Three sides of a spray drone's body need a plain splash wall, 450 pieces a year, which lifts out once the roof plate is off. It stands between two 1.5 mm plates that lie 38 mm apart, each with two slots of 14.7 x 1.9 mm centred 45 mm either side of the wall's middle; arm clamps end 2.7 mm inside the slots' centreline, and 30 mm arm tubes cross the wall's plane with their near edges 87 mm from its middle. Other parts hold the plates apart, so the wall bears only its own weight, but it meets pesticide mist and wash water and has live 44.4 V parts behind it.

With no load to carry, the wall should be light and should insulate. I rout it from 1.5 mm phenolic laminate, which resists water and needs no coating.

It is 166 mm long, so each end stops about 4 mm short of an arm tube. It is 37.8 mm high, 0.1 mm clear of each plate, so it never props the roof off its spacers. Two 12 mm tabs on each long edge drop into the slots and hold it without screws. They end 0.2 mm below the plates' outer faces, so nothing sticks out. The tab roots have 1.1 mm radii for the router's cutter, which widen the tabs to 13.3 mm at the plates' faces and still fit the round-ended 14.7 mm slots. The gaps at the tubes stay open: this is a splash guard and not a seal.

The model, in build123d:

```python
"""Side strip."""

from build123d import *

PLATE_T = 1.5
PLATE_GAP = 38
STRIP_L = 166
STRIP_T = 1.5
STRIP_PLAY = 0.1
TAB_W, TAB_AT, TAB_ROOT = 12, 45, 1.1

with BuildPart() as strip:
    with BuildSketch() as outline:
        Rectangle(STRIP_L, PLATE_GAP - 2 * STRIP_PLAY)
        with GridLocations(2 * TAB_AT, 0, 2, 1):
            Rectangle(TAB_W, PLATE_GAP + 2 * (PLATE_T - 2 * STRIP_PLAY))
        fillet([v for v in outline.vertices() if abs(v.X) < STRIP_L / 2 - 1 and abs(v.Y) < PLATE_GAP / 2], TAB_ROOT)
    extrude(amount=STRIP_T)

result = strip.part
```
